Four a year are needed, two at each top corner of a portal frame that drives a pump rod.

- The frame is of 38.1 mm square T-slot bar. Each face has an 8.1 mm slot on its centreline that takes M8 slot nuts.
- Datum: the point where the centrelines of upright and crossbar cross. The upright runs up to the crossbar's top face, and the crossbar, 470 mm long, butts against the upright's side.
- One part lies on the front face of each corner and one on the rear.
- The pump pulls and pushes the crossbar's middle with 800 N, once each way per wave.
- The upright runs in a notch 68 mm wide, centred on it. At the foot of travel these parts and their fastenings must pass through it as the frame rocks a few millimetres.
- Sea spray.

The notch leaves 14.95 mm beside the bar, and the rocking needs part of that. A cast or folded bracket would crowd it, so I use a flat L on the outside of the bars. At 4.76 mm thick, with 4.4 mm button heads, it leaves 5.8 mm a side.

Each leg is as wide as the bar and reaches 95 mm from the crossing point. Three M8 screws hold the upright and two the crossbar, all 38.1 mm apart and on the slot lines.

If the corners are taken as rigid, 800 N on a 470 mm span gives 47 N m at each end, or 23.5 N m per plate. At the joint line that makes 20 MPa in a section 38.1 mm deep. Laser-cut 6061 carries this easily, and tumbling takes off the sharp edges.

The model, in FreeCAD:

```python
"""Corner plate."""

import FreeCAD as App
import Part
from FreeCAD import Vector

BAR = 38.1
CORNER_T = 4.76
CLEAR = {4: 4.5, 5: 5.5, 6: 6.6, 8: 9, 10: 11, 12: 13.5, 16: 17.5, 20: 22}
CORNER_POINTS = [(0, 0), (BAR, 0), (2 * BAR, 0), (0, BAR), (0, 2 * BAR)]

near, far = BAR / 2, 2.5 * BAR
points = [(-near, -near), (far, -near), (far, near), (near, near), (near, far), (-near, far), (-near, -near)]
outline = Part.makePolygon([Vector(x, y, 0) for x, y in points])
part = Part.Face(outline).extrude(Vector(0, 0, CORNER_T))
part = part.makeFillet(3, [e for e in part.Edges if e.BoundBox.ZLength > CORNER_T / 2])

holes = [Part.makeCylinder(CLEAR[8] / 2, CORNER_T + 2, Vector(x, y, -1)) for x, y in CORNER_POINTS]
part = part.cut(holes)

result = part
Part.show(result)
```
